A desktop arm's forearm carries two servos. Origin: the elbow's axis; x runs to the wrist's axis at 79 mm.

- Elbow servo, its ears on the front: case 20 mm wide, from x = −10.1 to 30.3, lid passing to the back. Screws of 3.5 × 9.5 mm at x = −14.65 and 34.85, y = ±5, go through 2.5 mm ears. Each ear has a middle rib 1.2 mm wide and 1.8 mm high on the seating side.
- Wrist servo, its ears on the back: case 12.2 mm wide, from x = 62.3 to 85.1, shaft to the front. Screws of 2 × 7 mm at x = 59.8 and 87.6, through 2.5 mm ears.
- A 25 mm flange turns just over the front face, round the wrist's axis, and lands on it under a knock.
- Behind the elbow, a cover ends 21 mm from the axis. The upper arm lies 13.1 mm behind the front face.
- Bending: 0.15 N m at the elbow from weight; 0.5 N m sideways at x = 30 when the waist stalls.
- 30 a year.

Two servos that enter from opposite sides suit a flat plate with two windows. It is PLA, 5 mm thick, printed with the front face on the bed so that the layers run along the link and no supports are needed.

Windows leave 0.25 mm round each case. Beside the elbow servo the plate is 30 mm wide, so two strips of 4.75 × 5 mm remain. Weight puts 0.15 N m / 25 mm = 6 N on each, which is little. A stalled waist bends them flatwise, with 500 N·mm / 37 mm³ = 14 MPa at the window's end, where they are 4.5 mm wide.

The elbow screws reach 7 mm past the ears, more than the plate's thickness, so four 3 mm bosses on the back give them 8 mm. The wrist screws need 4.5 mm and have enough in the plate. Small notches take the ribs on the elbow servo's ears.

The tail is rounded to 19.5 mm and passes the cover by 1.5 mm. At the wrist the plate is still 26 mm wide, so the flange can land on it all round, except over the servo's window. Two pierced lugs and a shallow pocket complete the outline.

CAD program (build123d, mm):

```python
"""Forearm."""

from dataclasses import dataclass
from build123d import *

FORE_L = 79


@dataclass(frozen=True)
class Servo:
    length: float
    width: float
    up: float  # case top above the ears' underside
    down: float  # case bottom below it
    nose: float  # output's axis from the nearer end
    ears: float  # length over the ears
    pitch: float  # ear holes, along the case
    rows: tuple  # ear holes, across it
    hole: float
    collar_d: float
    collar_h: float
    gear_d: float  # second round cover beside the collar
    spline_d: float
    spline_h: float
    teeth: int
    screw: float  # thread in the output

    @property
    def middle(self):
        return self.nose - self.length / 2

    @property
    def holes(self):
        return [(self.middle + side * self.pitch / 2, y) for side in (-1, 1) for y in self.rows]

    @property
    def collar_top(self):
        return self.up + self.collar_h

    @property
    def spline_top(self):
        return self.collar_top + self.spline_h

    @property
    def horn_top(self):
        return self.spline_top + HORN_WEB


STANDARD = Servo(40.4, 20, 10, 26.7, 10.1, 54.5, 49.5, (-5, 5), 4.4, 13, 1.6, 10, 5.9, 3.8, 25, 3)
MICRO = Servo(22.8, 12.2, 6.8, 15.9, 6.1, 32.3, 27.8, (0,), 2, 11.6, 4, 5.6, 4.8, 3, 21, 2)
EAR_RIB_ROOM = (2.4, 2.2)
SERVO_PLAY = 0.25  # a side, in the windows
HORN_WEB = 1.2
PILOT_2 = 1.6
PILOT_35 = 2.7
LEAD_IN = 0.4
FORE_T, FORE_END, FORE_TAIL_R, FORE_W0, FORE_W1, FORE_CORNER = 5, 99, 19.5, 30, 25, 2.5
LUG_X, LUG_Y, LUG_R, LUG_HOLE = 43.5, 14.3, 5, 2.2
POCKET_X, POCKET_Y, POCKET, POCKET_DEPTH = 55.3, 5.8, (11, 7.4), 3
FORE_BOSS_D, FORE_BOSS_H = 7.5, 3
DOWN = (Align.CENTER, Align.CENTER, Align.MAX)


def window(servo, ends=SERVO_PLAY, sides=SERVO_PLAY):
    """The cut-out for a servo's case."""
    with BuildSketch() as cut:
        with Locations((servo.middle, 0)):
            Rectangle(servo.length + 2 * ends, servo.width + 2 * sides)
    return cut.sketch


def rib_notches():
    """Room for the ribs on a standard servo's ears, at both ends of its window."""
    with BuildSketch() as cut:
        with Locations((STANDARD.middle, 0)):
            Rectangle(STANDARD.ears + 2 * SERVO_PLAY, EAR_RIB_ROOM[0])
    return cut.sketch


def pilots(places, d, depth):
    """Pilot holes down from each place, with a lead-in."""
    with Locations(*places):
        CounterSinkHole(d / 2, d / 2 + LEAD_IN, depth, 90)


with BuildPart() as forearm:
    with BuildSketch() as plate:
        Circle(FORE_TAIL_R)
        Rectangle(3 * FORE_TAIL_R, FORE_W0, mode=Mode.INTERSECT)
        Polygon((0, -FORE_W0 / 2), (LUG_X / 2, -FORE_W0 / 2), (FORE_END, -FORE_W1 / 2), (FORE_END, FORE_W1 / 2), (LUG_X / 2, FORE_W0 / 2), (0, FORE_W0 / 2), align=None)
        fillet(plate.vertices().group_by(Axis.X)[-1], FORE_CORNER)
        with Locations((LUG_X, -LUG_Y), (LUG_X, LUG_Y)):
            Circle(LUG_R)
        fillet([v for v in plate.vertices() if abs(v.X - LUG_X) < LUG_R + 1 and abs(v.Y) < LUG_Y + 0.5], 2)
    extrude(amount=FORE_T)
    elbow_holes = [(-x, y) for x, y in STANDARD.holes]
    with Locations(*elbow_holes):
        Cylinder(FORE_BOSS_D / 2, FORE_BOSS_H, align=DOWN)
    with BuildSketch():
        add(window(STANDARD), rotation=180)
        with Locations((FORE_L, 0)):
            add(window(MICRO))
        with Locations((LUG_X, -LUG_Y), (LUG_X, LUG_Y)):
            Circle(LUG_HOLE / 2)
        with Locations(*[(FORE_L + x, y) for x, y in MICRO.holes]):
            Circle(PILOT_2 / 2)
    extrude(amount=FORE_T, both=True, mode=Mode.SUBTRACT)
    with BuildSketch(Plane.XY.offset(FORE_T)):
        add(rib_notches(), rotation=180)
    extrude(amount=-EAR_RIB_ROOM[1], mode=Mode.SUBTRACT)
    pilots([(x, y, FORE_T) for x, y in elbow_holes], PILOT_35, FORE_T + FORE_BOSS_H)
    with Locations((POCKET_X, POCKET_Y, FORE_T)):
        Box(*POCKET, POCKET_DEPTH, align=DOWN, mode=Mode.SUBTRACT)

result = forearm.part
```
